Inside a motor's earthed metal terminal box, six live studs need an insulating board. Use the board's centre as x = y = 0 and its underside as z = 0.

The board stands on a metal rib 8 mm wide along y, and two M4 screws with 8 mm heads and 9 mm washers go into the rib at y = ±8. The studs are M4 × 16 hexagon bolts, heads 7 mm across flats and 2.8 mm high, at x = ±11 and y = −16, 0 and 16. A 9 mm wide link joins the three at x = −11, on top of a first row of nuts 3.2 mm high.

Nuts are tightened from above only, with nobody holding the bolt. Keep 7 mm between live metal and anything earthed, at 460 V. There's room for 44 × 54 × 15 mm. 6,000 a year.

Clamped studs that get warm would loosen in a soft plastic, so I use bakelite, compression moulded. It hardly creeps and doesn't melt.

The board is 36 × 48 × 12 mm. Six hexagon pockets, 7.4 mm across flats, open from below and are 8 mm deep. They keep the bolts from turning and leave a 4 mm web under the nuts. The bolt heads end 5.2 mm above the underside, and there are 3 mm more along it to the rib: about 8 mm.

The two fixing screws are earthed and stand between the live rows. I sink them in wells 9.4 mm wide that leave 4 mm of floor. From a screw head up over the well's edge to the link is again about 8 mm.

Outer walls have 1.5° of draft, the pockets 1°, and all holes taper slightly, so the board leaves the mould without side pulls.

The model, in FreeCAD:

```python
"""Terminal board."""

import math

import FreeCAD as App
import Part
from FreeCAD import Vector

BOARD = (36, 48, 12)
POSTS = (22, 16)
BOARD_SCREWS = 16
BOARD_WEB = 4
BOARD_HOLES = [(0, side * BOARD_SCREWS / 2) for side in (1, -1)]
LINK_HOLES = [(0, row * POSTS[1]) for row in (-1, 0, 1)]
TERMINALS = [(side * POSTS[0] / 2, y) for side in (1, -1) for _, y in LINK_HOLES]


def rounded_rectangle(width, length, radius, z):
    x, y = width / 2, length / 2
    cx, cy = x - radius, y - radius
    d = radius * math.sqrt(0.5)
    return Part.Wire([
        Part.LineSegment(Vector(-cx, -y, z), Vector(cx, -y, z)).toShape(),
        Part.Arc(Vector(cx, -y, z), Vector(cx + d, -cy - d, z), Vector(x, -cy, z)).toShape(),
        Part.LineSegment(Vector(x, -cy, z), Vector(x, cy, z)).toShape(),
        Part.Arc(Vector(x, cy, z), Vector(cx + d, cy + d, z), Vector(cx, y, z)).toShape(),
        Part.LineSegment(Vector(cx, y, z), Vector(-cx, y, z)).toShape(),
        Part.Arc(Vector(-cx, y, z), Vector(-cx - d, cy + d, z), Vector(-x, cy, z)).toShape(),
        Part.LineSegment(Vector(-x, cy, z), Vector(-x, -cy, z)).toShape(),
        Part.Arc(Vector(-x, -cy, z), Vector(-cx - d, -cy - d, z), Vector(-cx, -y, z)).toShape(),
    ])


def hexagon(x, y, z, apothem):
    radius = apothem / math.cos(math.radians(30))
    corners = [math.radians(60 * i) for i in range(6)]
    points = [Vector(x + radius * math.cos(a), y + radius * math.sin(a), z) for a in corners]
    return Part.makePolygon(points + points[:1])


inset = BOARD[2] * math.tan(math.radians(1.5))
board = Part.makeLoft([
    rounded_rectangle(BOARD[0], BOARD[1], 4, 0),
    rounded_rectangle(BOARD[0] - 2 * inset, BOARD[1] - 2 * inset, 4 - inset, BOARD[2]),
], True, True)

# pockets that keep the bolts from turning, and 8 mm of creepage from the plinth
depth = BOARD[2] - BOARD_WEB
draft = depth * math.tan(math.radians(1))
for x, y in TERMINALS:
    pocket = Part.makeLoft([hexagon(x, y, 0, 3.7), hexagon(x, y, depth, 3.7 - draft)], True, True)
    board = board.cut(pocket)

# wells that keep the earthed screws 8 mm from live metal
for x, y in BOARD_HOLES:
    board = board.cut(Part.makeCone(4.7, 4.8, BOARD[2] - BOARD_WEB, Vector(x, y, BOARD_WEB)))

for x, y in TERMINALS + BOARD_HOLES:
    board = board.cut(Part.makeCone(2.35, 2.15, BOARD[2], Vector(x, y, 0)))

result = board
Part.show(result)
```
